Chassis and underside of a 5.7 kg bench titrator. 1,500 a year. Splashes of acid and alkali.

Datum: top face, midway between the housing's rear lobes; x right, y rear, mm.
- Housing rim stands on top: 171 wide, front y -160, corners R25.5, lobes R40.5 at x ±63.
- Feet and M3 housing screws: (±73, -145), (±85, 23).
- Drive frame, M4: (-46, -31), (-33.5, -24), (-33.5, 0), (-33.5, 24).
- Rod socket at (84, 0): M3 on R10 at 60, 180, 300°; 8 mm screw head passes its centre.
- Rear panel, 1.2 thick, front face y 35: tabs 19 wide at x -39, 0, 39.
- Circuit board standoffs, 4.2 shank: x -22 and 58, y -64.5 and 9.5.
- Driver access: (±71.5, -51).
- M6 drain barbs: (76, -26), (-92, 0).
- Bottle holder's tongue, 44.8 x 2.3 at the top face and 43.4 wide at its tip, drops in at (-89.6, -79).
- Only feet, the barbs' noses and the tongue may stand proud below.

The plate has to tie drive, rod and panel together and keep its screws flush underneath. I cut it from 4 mm S235 by laser: the outline and nearly all holes come in one pass, with no tool to pay for.

Thickness follows from the flush screws. An M4 countersink runs 2.1 mm deep into its 4.8 mm hole and leaves 1.9 mm straight. Four millimetres also gives the M6 drain barbs four turns of thread, so they need no nuts.

The outline stays 0.4 mm inside the housing's rim, which hides the edge. On the left a 60 mm wide tab sticks out, with a 4.4 x 46 mm slot for the bottle holder's tongue. The panel's slots are 3 mm wide for a 1.2 mm sheet, so it drops in easily; its screws to the drive frame then set its place. Two 7 mm holes let a screwdriver reach the housing's towers.

Countersinks and drain threads are added in a jig. Tumbling breaks the edges, and paint protects the steel from splashes.

The part in build123d (millimetres):

```python
"""Base plate. Its underside is at z = 0, so the brief's datum, the top face, is at z = 4."""

import math
from build123d import *

def sin(degrees):
    return math.sin(math.radians(degrees))


def cos(degrees):
    return math.cos(math.radians(degrees))


def tan(degrees):
    return math.tan(math.radians(degrees))


def both_sides(x, y):
    return [(-x, y), (x, y)]


def on_circle(r, count, start=0):
    return [(r * cos(start + 360 * k / count), r * sin(start + 360 * k / count)) for k in range(count)]


UP = (Align.CENTER, Align.CENTER, Align.MIN)
clearance = {3: 3.4, 4: 4.5}
sunk_hole = {3: 3.4, 4: 4.8}
sunk_head = {3: 6.72, 4: 8.96}  # ISO 10642
clinch_d = 4.2
foot_h, base_t = 5, 4
floor_z = foot_h + base_t
draft = 0.6  # the lower housing widens toward the seam
lobe_x, lobe_r, seam_z = 63, 41.5, 105
side_x, blend_r = 86.5, 15
front_y, front_lean, front_r = -160, 20, 25.5
front_feet, rear_feet = both_sides(73, -145), both_sides(85, 23)
towers = both_sides(71.5, -51)
tower_access = 7  # holes in the base plate, under the hollow towers, through which their screws are driven
tab_x, tab_y, tab_w, tab_slot = -97, -79, 60, (4.4, 46)
tab_slot_x = -89.6
panel_y = 35
panel_tabs, panel_tab_w, panel_slot = (-39, 0, 39), 19, 3
driver_at = (18, -17.5)
driver_holes = [(-40, -47), (40, -47), (40, 27), (-40, 27)]
burette_x = -lobe_x
web_x = 26
web_t = 7
frame_feet = [(17, -31), *[(web_x + web_t / 2, y) for y in (-24, 0, 24)]]
port_d = 6
outlets = [(76, -26), (-92, 0)]  # the drains of valve and seat leave through the base plate
rod_x = 84
socket_feet = on_circle(10, 3, 60)


def blend_points(side, lobe, radius):
    """Where the hollow blend leaves the side wall and meets the lobe, and the blend's centre."""
    centre = Vector(side + radius, -math.sqrt((lobe + radius) ** 2 - (side + radius - lobe_x) ** 2))
    middle = Vector(lobe_x, 0)
    return Vector(side, centre.Y), middle + (centre - middle) * (lobe / (lobe + radius)), centre


def plan(z, inset=0.0):
    """The lower housing's outline at height z."""
    less = inset + (seam_z - z) * tan(draft)
    side, lobe, r = side_x - less, lobe_r - less, front_r - inset
    front = front_y - (z - floor_z) * tan(front_lean) + inset / cos(front_lean)
    start, end, _ = blend_points(side, lobe, blend_r + less)
    with BuildSketch(Plane.XY.offset(z)) as sketch:
        with BuildLine():
            for s in (1, -1):
                RadiusArc((s * (side - r), front), (s * side, front + r), -s * r)
                Line((s * side, front + r), (s * side, start.Y))
                RadiusArc((s * side, start.Y), (s * end.X, end.Y), s * (blend_r + less))
                ThreePointArc((s * end.X, end.Y), (s * (lobe_x + lobe), 0), (s * lobe_x, lobe))
            Line((r - side, front), (side - r, front))
            Line((-lobe_x, lobe), (lobe_x, lobe))
        make_face()
    return sketch.sketch


def shifted(points, x, y=0.0):
    return [(p[0] + x, p[1] + y) for p in points]


base_sunk = [(4, shifted(frame_feet, burette_x)), (3, shifted(socket_feet, rod_x))]  # thread, places


def base_blank(outlet_d=port_d):
    with BuildSketch() as blank:
        add(plan(floor_z, 0.4).moved(Pos(0, 0, -floor_z)))
        with Locations((tab_x + 10, tab_y)):
            RectangleRounded(20, tab_w, 3)
        with Locations((tab_slot_x, tab_y)):
            RectangleRounded(*tab_slot, 0.5, mode=Mode.SUBTRACT)
        with Locations(*[(x, panel_y - 0.2 + panel_slot / 2) for x in panel_tabs]):
            RectangleRounded(panel_tab_w + 0.4, panel_slot, 0.4, mode=Mode.SUBTRACT)
        for d, places in [(clearance[3], front_feet + rear_feet), (8.5, [(rod_x, 0)]), (tower_access, towers), (outlet_d, outlets), (clinch_d, shifted(driver_holes, *driver_at)), *[(sunk_hole[m], at) for m, at in base_sunk]]:
            with Locations(*places):
                Circle(d / 2, mode=Mode.SUBTRACT)
    return blank.sketch


with BuildPart() as plate:
    extrude(base_blank(), base_t)
    for m, places in base_sunk:
        with Locations(*places):
            Cone(sunk_head[m] / 2, m / 2, (sunk_head[m] - m) / 2, align=UP, mode=Mode.SUBTRACT)

result = plate.part
```
